- Joins the shoulder of a small toy rider to the left grip of its scooter. The rider is the showpiece of the toy.
- Datum, mm: craft's floor z = 0, bow −y, left +x.
- Shoulder: flat face at x = 5.4, with a hole 2.06 across and at least 1.6 deep along x, at y = −1.8, z = 74.5. Joined for good.
- Grip: bar along x, 3.6 across, axis at y = −20.5, z = 64. An upright 1.5 mm hole passes through it at x = 11.5.
- The hand must stay put in play, yet lift straight up when the rider is taken off.
- Handled by children, splashed, dropped from 1 m.
- Needed: 100,000 a year.

One end is fixed and the other must come away, so the two pegs differ. The shoulder peg is 2 mm across and 1.6 mm long, and is glued. The one under the glove is 1.3 mm in a 1.5 mm hole, points straight down and reaches 2.6 mm below the top of the grip, with a tapered tip to find the hole.

The arm is a solid ABS moulding, chromed except on the pegs and the glue face. It is small, so I leave it uncored and will check the first mouldings for sink marks. The radii fall from 3.2 mm at the shoulder to 2.6 at the elbow and 1.9 at the wrist, and it is slimmed to 85% across.

The hole in the grip lies 6 mm further out than the shoulder face, so the arm slants outward by 0.58 mm for each millimetre down. Cuff, hand and fingers are plain swellings. The mould opens along x, so the shallow creases where they meet come free. Grooves between one finger and the next would lock, so the fingers are moulded as one.

The part in FreeCAD (millimetres):

```python
"""Left arm."""

import math

import FreeCAD as App
import Part
from FreeCAD import Vector

BAR_Y = -20.5
BAR_Z = 64
GRIP_D = 3.6
GRIP_HOLE_X = 11.5
FLANK_X = 5.4
SPLAY = 0.58  # arms and legs stand further out by this much for each mm down
ARM_X = 7
LIMB_SLIM = 0.85
ARM = ((-1.8, 73.8, 3.2), (-7.3, 68, 2.6), (-16.3, 68.2, 1.9))  # shoulder, elbow, wrist
GLOVE = (((-13.4, 68.1, 2.6), (-16.4, 68.2, 2.15)), ((-18.2, 68.3, 2.3), (-20.3, 68.35, 2.55)), ((-21.2, 67.9, 1.9), (-22.5, 66.7, 1.4)))  # cuff, hand, fingers; these are not parted, since grooves across the draw would lock in the mould
PEG_D, PEG_L, PEG_RISE = 2, 1.6, 0.7
GLOVE_PEG_D, GLOVE_PEG_L = 1.3, 2.6


def peg(x, y, d, root, tip):
    """A pin that points down, with a lead-in at its tip."""
    lead_in = Part.makeCone(d / 2 - 0.3, d / 2, 0.5, Vector(x, y, tip))
    shank = Part.makeCylinder(d / 2, root - tip - 0.5, Vector(x, y, tip + 0.5))
    return shank.fuse(lead_in)


def polar(r, angle, x=0.0):
    return Vector(x + r * math.cos(math.radians(angle)), r * math.sin(math.radians(angle)), 0)


def direction(a, b):
    length = math.dist(a[:2], b[:2])
    return Vector(0, (b[0] - a[0]) / length, (b[1] - a[1]) / length)


def revolved(edges, a, b, normal):
    """A profile revolved about its x axis, which is then laid from a toward b."""
    solid = Part.makeSolid(Part.Face(Part.Wire(edges)).revolve(Vector(0, 0, 0), Vector(1, 0, 0), 360))
    along = direction(a, b)
    rotation = App.Rotation(along, normal.cross(along), normal, "ZXY")
    return solid.transformed(App.Placement(Vector(0, a[0], a[1]), rotation).toMatrix())


def capsule(a, b):
    """Two balls (y, z, radius) in the plane x = 0 and the cone that touches both."""
    ra, rb, length = a[2], b[2], math.dist(a[:2], b[:2])
    touch = math.degrees(math.acos((ra - rb) / length))
    start, end = Vector(-ra, 0, 0), Vector(length + rb, 0, 0)
    edges = [
        Part.LineSegment(start, end).toShape(),
        Part.Arc(end, polar(rb, touch / 2, length), polar(rb, touch, length)).toShape(),
        Part.LineSegment(polar(rb, touch, length), polar(ra, touch)).toShape(),
        Part.Arc(polar(ra, touch), polar(ra, (180 + touch) / 2), start).toShape(),
    ]
    return revolved(edges, a, b, Vector(1, 0, 0))


def first_capsule(a, b):
    """The ball at a, with its pole toward the flank, and the cone and ball that follow it."""
    ra, rb, length = a[2], b[2], math.dist(a[:2], b[:2])
    touch = math.degrees(math.acos((ra - rb) / length))
    start, end = Vector(polar(ra, touch).x, 0, 0), Vector(length + rb, 0, 0)
    edges = [
        Part.LineSegment(start, end).toShape(),
        Part.Arc(end, polar(rb, touch / 2, length), polar(rb, touch, length)).toShape(),
        Part.LineSegment(polar(rb, touch, length), polar(ra, touch)).toShape(),
        Part.LineSegment(polar(ra, touch), start).toShape(),
    ]
    inward = Vector(-1, 0, 0)
    rest = revolved(edges, a, b, inward)

    center, along = Vector(0, a[0], a[1]), direction(a, b)
    pole = Vector(-LIMB_SLIM, 0, SPLAY).normalize()
    turn = App.Rotation(along, pole.cross(along), pole, "ZXY")
    ball = Part.makeSphere(ra).transformed(App.Placement(center, turn).toMatrix())
    beyond = Part.makeBox(2 * ra, 4 * ra, 4 * ra, Vector(start.x, -2 * ra, -2 * ra))
    turn = App.Rotation(along, inward.cross(along), inward, "ZXY")
    return [ball.cut(beyond.transformed(App.Placement(center, turn).toMatrix())), rest]


def chain(joints):
    """Capsules from joint to joint; each begins a little inside the one before."""
    return first_capsule(*joints[:2]) + [capsule((*a[:2], a[2] - 0.25), b) for a, b in zip(joints[1:], joints[2:])]


def limb_peg(joints, d, start, end):
    return Part.makeCylinder(d / 2, end - start, Vector(start, joints[0][0], joints[0][1] + PEG_RISE), Vector(1, 0, 0))


def limb(joints, gear, x):
    parts = chain(joints) + [capsule(*ends) for ends in gear]
    flat = parts[0].multiFuse(parts[1:]).removeSplitter()
    splay = App.Matrix(
        LIMB_SLIM, 0, -SPLAY, x + SPLAY * joints[0][1],
        0, 1, 0, 0,
        0, 0, 1, 0,
        0, 0, 0, 1,
    )
    outside = Part.makeBox(40, 60, 60, Vector(FLANK_X, -40, 40))
    body = flat.transformGeometry(splay).common(outside)
    return body.fuse(limb_peg(joints, PEG_D, FLANK_X - PEG_L, FLANK_X + 0.5)).removeSplitter()


arm = limb(ARM, GLOVE, ARM_X)
glove_peg = peg(GRIP_HOLE_X, BAR_Y, GLOVE_PEG_D, BAR_Z + GRIP_D / 2 + 1, BAR_Z + GRIP_D / 2 - GLOVE_PEG_L)

result = arm.fuse(glove_peg).removeSplitter()
Part.show(result)
```
